The front half of a toy robot's head carries a clear visor, two lit eyes and half of the neck joint, and 100,000 are needed a year. From a datum on the neck's axis at mid-head, the rear half joins on the upright plane through that axis, 88 mm wide and 61 mm high, with a lip 1 mm high and four screw tubes that end 14 mm ahead of the seam, 25.5 mm to either side, 13.5 mm up and 19 mm down. The seam also holds two 37 mm ears, 32 mm to either side and 4.2 mm down, and a 34 mm cap 25.2 mm up; the neck is a 24 mm tube with a key 2.6 mm wide and 2.3 mm deep at front and rear, and its flanges leave a gap of 3.25 mm that starts 30.25 mm below the datum. The visor, 76 x 46 mm, is centred 35 mm ahead and 2.7 mm down, looks up 5 degrees and has a barbed tab 35 mm wide above and below, while the light funnels behind it are 18.8 x 24.8 mm at 18.3 mm each side and 0.4 mm above its centre. The eyes' circuit board lies 16 mm behind the head's rim round the visor, on two 5.4 mm bosses that come through 8.5 mm above and below the same centre; a child may twist the head with 1 N m or lift it with 90 N.

This is the robot's face, so no screw may show from the front. I mould it in ABS as a 1.6 mm shell, open at the seam, with four bosses for screws that come from the rear half.

The visor sits in a recess 6.5 mm deep whose walls taper 6 degrees, so it drops in freely and the cavity releases. Two slots in the recess floor, 35.6 mm wide, let the barbed tabs snap behind it. The eye holes are 19.4 x 25.4 mm, which leaves 0.3 mm round each funnel. Behind the brow the rim is cored out, so that it doesn't become a thick lump.

The foot is a level floor about 3 mm thick that fits between the neck's flanges, with a notch for the front key. A twist of 1 N m shared by two keys is 38 N on each, about 5.9 MPa on the 2.15 x 3 mm of the notch that the key bears on. Ribs inside carry the ears, the cap and the eyes' circuit board.

The model, in CadQuery:

```python
"""Head front."""

import math

import cadquery as cq

FRONT, REAR = -1, 1
LEFT, RIGHT = 1, -1
WALL, RIB = 1.6, 1.0
ROOT_R = 0.4  # inside corners at the roots of ribs and bosses
DRAFT = 0.6
FIT = 0.15  # a side, round a piece that is trapped
LIP, LIP_PLAY = 1.0, 0.1  # one half of each shell has a lip, the other a rebate
SCREW = (2.6, 8)
BOSS_D = 5.2
HEAD_Z = 245
HEAD_FRONT_ROWS = [(-39, 42, 26.5, -2.8, 2.6), (-30, 42.7, 27.7, -1.8, 2.6), (-15, 43.7, 29.6, -0.3, 2.7), (0, 44.2, 30.6, 0.4, 2.7)]
HEAD_REAR_ROWS = [(0, 44.2, 30.6, 0.4, 2.7), (8, 43.4, 30, 0.2, 2.7), (17, 40.4, 27.9, -0.3, 2.6), (25, 34, 23.6, -0.8, 2.5), (30.5, 26, 17.8, -1, 2.4), (34, 16, 11, -1, 2.3), (35, 9, 6, -1, 2.2)]
HEAD_SCREW_AT, HEAD_SCREW_Y = [(25.5, 13.5), (25.5, -19)], -14
FACE_Z, FACE_TILT, RIM_Y = -2.7, 5, -35  # the face looks up a little
OPENING, OPENING_DRAFT, RECESS, RIM_R = (39, 23.8, 2.6), 6, 6.5, 1.2  # half width, half height, fullness
BROW_V, BROW_WALL = 4, 1.3  # above this level the rim is cored out from behind
VISOR_WALL = 1.2
VISOR_TAB_W = 35
EYE_X = 18.3
EYE_V = 0.4
EYE_W = 17
EYE_H = 23
EYE_BOARD_DEPTH = 16
EYE_SCREW_V = 8.5
EAR_AT = (32, 0, -4.2)
EAR_ROWS = [(0, 19.7, 18.6, 17.4, 3.4), (9.5, 19.4, 18.3, 17.1, 3.4), (11.9, 18.6, 17.6, 16.7, 3.1), (13, 16.8, 16.3, 15.9, 2.5), (13.4, 14.8, 14.8, 14.8, 2)]
EAR_LUG = (2.5, 14, 1.4)
EAR_RIB_V = 5
CAP_D = 34
CAP_Z = 25.2
CAP_LUG = (2.5, 8, 2.9)
CAP_RIB_X = 9
CAP_RIB_H = 4.8  # under the cap; the front ribs run into the wall of the face's recess
EAR_RELIEF, EAR_LEAN = 0.3, 4  # an ear's window widens so much toward the seam, at an angle at which the halves of the mould can shut on each other
NECK_D = 24
NECK_BAND_D = 41
NECK_BAND_H = 1.55
NECK_KEY = (2.6, 2.3)
NECK_GRIP = 3.25
SHOULDER_Z = 189
CHEST_TOP = 24.2


def tan(degrees):
    return math.tan(math.radians(degrees))


def pairs(places):
    """Each place and its mirror image in x."""
    return [(hand * x, *rest) for x, *rest in places for hand in (LEFT, RIGHT)]


def spaced(fine, count):
    """Points at even steps along a fine polyline."""
    run = [0]
    for a, b in zip(fine, fine[1:]):
        run.append(run[-1] + (b - a).Length)
    points, i = [fine[0]], 0
    for k in range(1, count):
        s = run[-1] * k / count
        while run[i + 1] <= s:
            i += 1
        points.append(fine[i] + (fine[i + 1] - fine[i]) * ((s - run[i]) / (run[i + 1] - run[i])))
    return [*points, fine[-1]]


def full(value, n):
    return math.copysign(abs(round(value, 12)) ** (2 / n), value)


def oval(half_w, half_h, n, less=0, back=None):
    """A closed outline between ellipse (n = 2) and rectangle; back: its +x half is an ellipse of that reach."""
    fine = []
    for t in ((k / 400 + 0.6) * 2 * math.pi for k in range(401)):
        reach, power = (back, 2) if back and math.cos(t) > 0 else (half_w, n)
        fine.append(cq.Vector((reach - less) * full(math.cos(t), power), (half_h - less) * full(math.sin(t), power), 0))
    return cq.Wire.assembleEdges([cq.Edge.makeSpline(spaced(fine, 24)[:-1], periodic=True, parameters=list(range(25)))])


def eased(rows, count):
    """Rows at even steps, on curves that pass through the given ones and never overshoot them."""
    steps = [math.hypot(b[0] - a[0], max(abs(b[1] - a[1]), abs(b[2] - a[2]))) for a, b in zip(rows, rows[1:])]
    rates = [[(v - u) / h for u, v in zip(a, b)] for a, b, h in zip(rows, rows[1:], steps)]
    slopes = [rates[0], *([2 * p * q / (p + q) if p * q > 0 else 0 for p, q in zip(a, b)] for a, b in zip(rates, rates[1:])), rates[-1]]
    out = []
    for i in range(count):
        s, k = i * sum(steps) / (count - 1), 0
        while k < len(steps) - 1 and s > steps[k]:
            s, k = s - steps[k], k + 1
        t, h = s / steps[k], steps[k]
        out.append([(1 + 2 * t) * (1 - t) ** 2 * a + t * (1 - t) ** 2 * h * p + t * t * (3 - 2 * t) * b + t * t * (t - 1) * h * q for a, b, p, q in zip(rows[k], rows[k + 1], slopes[k], slopes[k + 1])])
    return out


def inset(rows, wall):
    """The rows one wall further in."""
    out = []
    for k, row in enumerate(rows):
        a, b = rows[max(k - 1, 0)], rows[min(k + 1, len(rows) - 1)]
        slopes = [(b[i] - a[i]) / (b[0] - a[0]) for i in (1, 2)]
        shift = wall * math.sin(math.atan(sum(slopes) / 2))
        out.append([row[0] + shift, *(row[i] - wall * math.hypot(1, m) + m * shift for i, m in zip((1, 2), slopes)), *row[3:]])
    return out


def carried(rows, end, to):
    """The rows with their first (0) or last (-1) one carried on to a given level."""
    a, b = rows[end], rows[1 if end == 0 else -2]
    rows[end] = [u + (v - u) * (to - a[0]) / (b[0] - a[0]) for u, v in zip(a, b)]
    return rows


def outline(corners):
    """A closed outline."""
    return cq.Wire.makePolygon([cq.Vector(x, y, 0) for x, y in corners], close=True)


def oblong(x0, x1, y0, y1, less=0):
    return outline([(x0 + less, y0 + less), (x1 - less, y0 + less), (x1 - less, y1 - less), (x0 + less, y1 - less)])


def spun(profile, plane):
    """A turned piece, from (radius, height)."""
    piece = cq.Workplane("XZ").polyline(profile).close().revolve(360, (0, 0, 0), (0, 1, 0)).rotate((0, 0, 0), (0, 0, 1), 37)
    return cq.Workplane(obj=piece.val().moved(cq.Location(plane)))


def prism(wire, start, end, plane):
    """An outline drawn straight along a plane's normal."""
    placed = wire.moved(cq.Location(plane) * cq.Location((0, 0, start)))
    return cq.Workplane(obj=cq.Solid.extrudeLinear(placed, [], plane.zDir * (end - start)))


def tapered(levels, plane):
    """A solid through outlines, given as (height, outline)."""
    wires = [wire.moved(cq.Location(plane) * cq.Location((0, 0, height))) for height, wire in levels]
    return cq.Workplane(obj=cq.Solid.makeLoft(wires, True))


def peg(plane, d, start, end, draft=DRAFT):
    """A round pin, boss or hole along a plane's normal: d across at start, and wider by its draft toward end."""
    return spun([(0, start), (d / 2, start), (d / 2 + abs(end - start) * tan(draft), end), (0, end)], plane)


def blade(plane, x0, x1, y0, y1, start, end, draft=DRAFT):
    """A rib, block or pocket along a plane's normal, wider by its draft toward end."""
    x0, x1, y0, y1 = *sorted((x0, x1)), *sorted((y0, y1))
    if not draft:
        return prism(oblong(x0, x1, y0, y1), start, end, plane)
    return tapered([(start, oblong(x0, x1, y0, y1)), (end, oblong(x0, x1, y0, y1, -abs(end - start) * tan(draft)))], plane)


def sharp_edges(body):
    """The sharp edges that stand out of a shape."""
    shape, found = body.val(), []
    for edge in shape.Edges():
        faces = edge.ancestors(shape, "Face").Faces()
        if len(faces) == 2:
            middle = edge.positionAt(0.5)
            a, b = (face.normalAt(middle) for face in faces)
            if a.getAngle(b) > math.radians(40) and not shape.isInside(middle + (a - b) * 0.01):
                found.append(edge)
    return found


def boss(screw, floor=WALL, length=60, d=BOSS_D):
    return peg(screw, d, -floor, -floor - length)


def pilot(screw, depth, floor=WALL, size=SCREW):
    """The hole that a screw cuts its thread in, with a lead-in."""
    r = round(0.8 * size[0], 1) / 2 + 0.05
    return spun([(0, -floor), (r + 0.3, -floor), (r, -floor - 0.4), (r - (depth - 0.4) * tan(DRAFT), -floor - depth), (0, -floor - depth)], screw)


LEVEL = cq.Plane.named("XY")
AHEAD = cq.Plane.named("XZ")  # the head's seam: x and z as in the product, its normal to the front


def sloped(plane, height):
    """All above a level of a plane that rises from the seam toward the front, for draft."""
    normal = plane.zDir + cq.Vector(0, tan(DRAFT), 0)
    level = cq.Plane(plane.origin + plane.zDir * height, cq.Vector(0, 1, 0).cross(normal), normal)
    return cq.Workplane(level).box(200, 200, 100, centered=(True, True, False))


def from_behind(x, y, z):
    return cq.Plane((x, y + WALL, z), (1, 0, 0), (0, 1, 0))


FACE_PLANE = cq.Plane((0, RIM_Y, FACE_Z), (1, 0, 0), (0, -math.cos(math.radians(FACE_TILT)), math.sin(math.radians(FACE_TILT))))
EAR_PLANES = [cq.Plane(at, (0, 1, 0), (hand, 0, 0)) for at, hand in zip(pairs([EAR_AT]), (LEFT, RIGHT))]
HEAD_SCREWS = [from_behind(x, HEAD_SCREW_Y, z) for x, z in pairs(HEAD_SCREW_AT)]
EYES = pairs([(EYE_X, EYE_V)])
NECK_Z = SHOULDER_Z + CHEST_TOP
HEAD_FOOT = NECK_Z + NECK_BAND_H + 0.05 - HEAD_Z
NECK_SEAT_Z = HEAD_FOOT + NECK_GRIP - 0.1
VISOR_LESS = RECESS * tan(OPENING_DRAFT) + FIT


def head_rows(side, wall=0):
    rows = eased(HEAD_FRONT_ROWS, 7) if side == FRONT else eased(HEAD_REAR_ROWS, 12)
    if wall:
        rows = carried(inset(rows, wall), -1 if side == FRONT else 0, 0)
    return rows


def head_body(wall=0):
    """The front half of the head, or the room in it."""
    wires = [oval(half_w, half_h, n).moved(cq.Location(cq.Plane((0, y, middle), (1, 0, 0), (0, -1, 0)))) for y, half_w, half_h, middle, n in head_rows(FRONT, wall)]
    return cq.Workplane(obj=cq.Solid.makeLoft(wires))


def seam_outline(depth):
    """The outline in the head's seam at a depth in its wall."""
    _, half_w, half_h, middle, n = head_rows(REAR, depth)[0]
    return oval(half_w, half_h, n).moved(cq.Location((0, middle, 0)))


def ear_window(plane):
    """An ear's window; its upper and lower edges lean from the seam."""
    _, ahead, half_h, behind, n = EAR_ROWS[0]
    high = half_h + FIT + EAR_RELIEF
    edge = [(-6.5, high - 6.5 * tan(EAR_LEAN)), (0, high), (2, high - 2 * EAR_RELIEF)]
    window = prism(oval(ahead, half_h, n, -FIT, behind), -1, 20, plane)
    window = window.union(prism(outline([*((x, -v) for x, v in edge), *edge[::-1]]), -1, 20, plane))
    return window.intersect(sloped(plane, -0.25))


back = -RECESS - WALL

# what the face's recess takes from the room in the head: all in front of its floor, but for a groove behind the brow
face_wall = (
    blade(FACE_PLANE, -60, 60, -50, BROW_V, 10, back, 0)
    .union(blade(FACE_PLANE, -60, 60, -50, 50, 10, -(WALL + 0.2), 0))
    .union(tapered([(depth, oval(*OPENING, -depth * tan(OPENING_DRAFT) - BROW_WALL)) for depth in (0, back)], FACE_PLANE))
)

# the room in the shell: ribs carry the ears and the cap, and a level floor the neck
room = head_body(WALL).intersect(sloped(LEVEL, NECK_SEAT_Z - 0.15)).cut(face_wall)
for x in (5.5, -5.5):  # two ribs carry the eye board
    rib = blade(AHEAD, x - RIB / 2, x + RIB / 2, FACE_Z - 12, FACE_Z + 9, 15, 31)
    room = room.cut(rib.intersect(blade(FACE_PLANE, -20, 20, -20, 20, -RECESS, -EYE_BOARD_DEPTH, 0)))
for x, z in pairs([(EAR_AT[0] - 3.6, EAR_AT[2] + v) for v in (EAR_RIB_V, -EAR_RIB_V)]):
    room = room.cut(blade(AHEAD, x, x * 1.6, z - WALL / 2, z + WALL / 2, 13, 40))
for x in (CAP_RIB_X, -CAP_RIB_X):
    room = room.cut(blade(AHEAD, x - 0.6, x + 0.6, CAP_Z - CAP_RIB_H, CAP_Z + 8, -1, 40))
for screw in HEAD_SCREWS:
    room = room.cut(boss(screw))
# rounds the corners of the room, and so the roots of its ribs and bosses; the seam stays sharp
room = room.newObject([edge for edge in sharp_edges(room) if abs(edge.positionAt(0.5).y) > 0.01]).fillet(ROOT_R)

# the flat that stands on the neck's band
foot_r = NECK_BAND_D / 2 - 3
foot = (
    cq.Workplane("XY", origin=(0, 0, HEAD_FOOT - 1))
    .moveTo(-foot_r, 0)
    .threePointArc((0, -foot_r), (foot_r, 0))
    .close()
    .extrude(NECK_SEAT_Z - HEAD_FOOT + 1)
    .intersect(sloped(LEVEL, HEAD_FOOT))
)

head = head_body().union(foot).cut(room)
rebate = prism(seam_outline((WALL - LIP_PLAY) / 2), 0, LIP + 0.2, AHEAD).cut(prism(seam_outline(WALL + 1.8), -1, LIP + 1, AHEAD))
head = head.cut(rebate)

# where ears, cap and neck lie in the head's seam
reach, wide, thick = EAR_LUG
ahead = EAR_ROWS[0][1]
for plane in EAR_PLANES:
    head = head.cut(ear_window(plane))
    head = head.cut(blade(plane, -(ahead + reach + 0.1), -(ahead - 2.2), -wide / 2 - 0.1, wide / 2 + 0.1, -0.1, thick + 0.1, 0))
head = head.cut(peg(LEVEL, CAP_D + 2 * FIT, CAP_Z - 1, CAP_Z + 12, 0).intersect(sloped(LEVEL, CAP_Z - 0.2)))
head = head.cut(peg(LEVEL, NECK_D + 2 * FIT, NECK_SEAT_Z + 1, NECK_SEAT_Z - 10, 0))
wide, reach = NECK_KEY
head = head.cut(blade(AHEAD, -wide / 2 - 0.1, wide / 2 + 0.1, NECK_SEAT_Z - 10, NECK_SEAT_Z + 1, NECK_D / 2 + reach + 0.1, NECK_D / 2 - 1))
reach, wide, thick = (size + 0.1 for size in CAP_LUG)
head = head.cut(blade(AHEAD, -CAP_D / 2 - reach, CAP_D / 2 + reach, CAP_Z, CAP_Z + thick, wide / 2 + 0.05, -2, 1))

# the face
head = head.cut(cq.Workplane(FACE_PLANE).box(200, 200, 100, centered=(True, True, False)))
head = head.faces("<Y").edges().fillet(RIM_R)
recess = tapered([(depth, oval(*OPENING, -depth * tan(OPENING_DRAFT))) for depth in (1, -RECESS)], FACE_PLANE)
head = head.cut(recess.faces(">Y").edges().fillet(ROOT_R))
slots = (
    prism(oval(*OPENING, VISOR_LESS - 0.1), ROOT_R - RECESS, back - 0.1, FACE_PLANE)
    .cut(prism(oval(*OPENING, VISOR_LESS + VISOR_WALL + 0.6), 0, -20, FACE_PLANE))
    .intersect(blade(FACE_PLANE, -VISOR_TAB_W / 2 - 0.3, VISOR_TAB_W / 2 + 0.3, -40, 40, 0, -20, 0))
)
head = head.cut(slots)  # for the visor's tabs
floor = cq.Workplane(FACE_PLANE).workplane(offset=-RECESS)
head = head.cut(floor.pushPoints(EYES).ellipse(EYE_W / 2 + 1.2, EYE_H / 2 + 1.2).extrude(-WALL - ROOT_R))
head = head.cut(
    cq.Workplane(FACE_PLANE)
    .workplane(offset=-RECESS)
    .pushPoints([(0, EYE_SCREW_V), (0, -EYE_SCREW_V)])
    .circle((BOSS_D + 0.8) / 2)
    .extrude(-WALL)
)
for screw in HEAD_SCREWS:
    head = head.cut(pilot(screw, back - FACE_PLANE.toLocalCoords(screw.origin).z - WALL))

result = head
```
